- A ring between a robot's turn head and its reducer. It holds the main bearing's outer ring in the head and carries the reducer.
- Datum: turn axis; z = 0 at the head's lower face, z up.
- The bearing's outer ring, 280 mm outside, lies in the head's bore with its lower face at z = 5. It must be held without any play.
- The reducer's upper face is at z = -30. A collar of 261.4 mm on it stands 8 mm higher. Its eleven 13.5 mm holes for M12 screws lie on a 312 mm circle at 30 degree pitch, with the place on +x vacant.
- The head's lower face has an M12 thread over each of these holes, and three M6 threads on the same circle, at 15, 135 and 255 degrees from +x toward +y.
- The reducer has bearings of its own and must find its place on the shaft before it is tightened.
- Loads: 4900 N m of torque; 6 kN m of tipping through the bearing.
- Clean air, 12 a year.

The bearing has to be clamped before the reducer is there, and the reducer must still be free to shift. One ring can do both if the two jobs get separate screws.

It is a flange of 340 mm diameter and 30 mm thickness with a spigot of 279.9 mm. The spigot enters the head's bore and stands 5.03 mm high, so it nips the bearing ring by 0.03 mm. Three countersunk M6 screws hold the ring to the head and lie flush under the reducer.

The 262 mm bore leaves the reducer's collar 0.3 mm a side to find its centre. Its eleven M12 screws then pass through 13.5 mm holes into the head. Peak torque puts 4900 / (11 x 0.156) = 2.9 kN on each, carried by friction between the faces.

I turn it in S235 from a rolled ring, which wastes little from the bore, drill it in a jig and blacken it.

The part in build123d (millimetres):

```python
"""Reducer mount. z = 0 is its lower face, on the reducer; that is z = -30 from the head's lower face."""

import math
from build123d import *

CLEAR = {3: 3.4, 4: 4.5, 5: 5.5, 6: 6.6, 8: 9, 10: 11, 12: 13.5, 16: 17.5}
SUNK_HEAD = 2.24  # ISO 10642 head across, in diameters
PLAY = 0.05  # a side, on pilots and in grooves that locate
NIP = 0.03  # the spigot is this much longer than the bearing ring lies deep in the head; it is turned to the measured depth


def ring(radius, count, first=0, about=(0, 0)):
    turns = [math.radians(first + 360 * k / count) for k in range(count)]
    return [(about[0] + radius * math.cos(a), about[1] + radius * math.sin(a)) for a in turns]


RING_Z = 1010
RING_D = 280
MOUNT_Z, MOUNT_T, MOUNT_BORE = 975, 30, 262
MOUNT = [(MOUNT_BORE / 2, 0, 1), (170, 0, 1), (170, MOUNT_T, 1), (RING_D / 2 - PLAY, MOUNT_T), (RING_D / 2 - PLAY, RING_Z - MOUNT_Z + NIP, 1),
         (MOUNT_BORE / 2, RING_Z - MOUNT_Z + NIP, 0.5)]
REDUCER_HOLES, MOUNT_HOLES = ring(156, 12)[1:], ring(156, 3, 15)
DOWN = (0, 0, -1)
CUT = Mode.SUBTRACT


def outline(points, plane=Plane.XY):
    """A face through corners (u, v) or (u, v, radius)."""
    if sum(a[0] * b[1] - b[0] * a[1] for a, b in zip(points, points[1:] + points[:1])) < 0:
        points = points[::-1]
    corners = []
    for before, here, after in zip(points[-1:] + points[:-1], points, points[1:] + points[:1]):
        p, radius = Vector(here[:2]), here[2] if len(here) > 2 else 0
        a, b = (Vector(before[:2]) - p).normalized(), (Vector(after[:2]) - p).normalized()
        half = math.radians(a.get_angle(b)) / 2
        back = radius / math.tan(half)
        corners.append((p + a * back, p + (a + b).normalized() * (radius / math.sin(half) - radius), p + b * back) if radius else (p,))
    edges = []
    for corner, following in zip(corners, corners[1:] + corners[:1]):
        if len(corner) == 3:
            edges.append(Edge.make_three_point_arc(*corner))
        if (following[0] - corner[-1]).length > 1e-6:
            edges.append(Edge.make_line(corner[-1], following[0]))
    return Face(Wire(edges)).moved(Location(plane))


def broken(profile):
    """A turned profile (r, z) with its chamfers (r, z, size) worked in."""
    points = []
    for before, here, after in zip(profile[-1:] + profile[:-1], profile, profile[1:] + profile[:1]):
        if len(here) == 2:
            points.append(here)
            continue
        for other in (before, after):
            share = here[2] / math.dist(here[:2], other[:2])
            points.append((here[0] + (other[0] - here[0]) * share, here[1] + (other[1] - here[1]) * share))
    return points


def half_section(profile):
    return outline(broken(profile), Plane.XZ)


def mouths(points, out):
    return [Location(Plane(origin=p, z_dir=out)) for p in points]


def under(points, z):
    return mouths([(x, y, z) for x, y in points], DOWN)


def bore(places, steps):
    """Cuts a hole of steps (radius, depth) at each mouth."""
    points = [(0, 0)] + [(r, -depth) for r, depth in steps] + ([(0, -steps[-1][1])] if steps[-1][0] else [])
    tool = Solid.revolve(outline(points, Plane.XZ), 360, Axis.Z)
    with Locations(*places):
        add(tool, mode=CUT)


def through(places, d, depth, chamfer=0):
    bore(places, ([(d / 2 + chamfer, 0), (d / 2, chamfer)] if chamfer else [(d / 2, 0)]) + [(d / 2, depth)])


def countersunk(places, d, depth, clear=CLEAR):
    bore(places, [(SUNK_HEAD * d / 2, 0), (clear[d] / 2, (SUNK_HEAD * d - clear[d]) / 2), (clear[d] / 2, depth)])


with BuildPart() as part:
    revolve(half_section(MOUNT), Axis.Z)
    through(under(REDUCER_HOLES, 0), CLEAR[12], MOUNT_T)
    countersunk(under(MOUNT_HOLES, 0), 6, MOUNT_T)

result = part.part
```
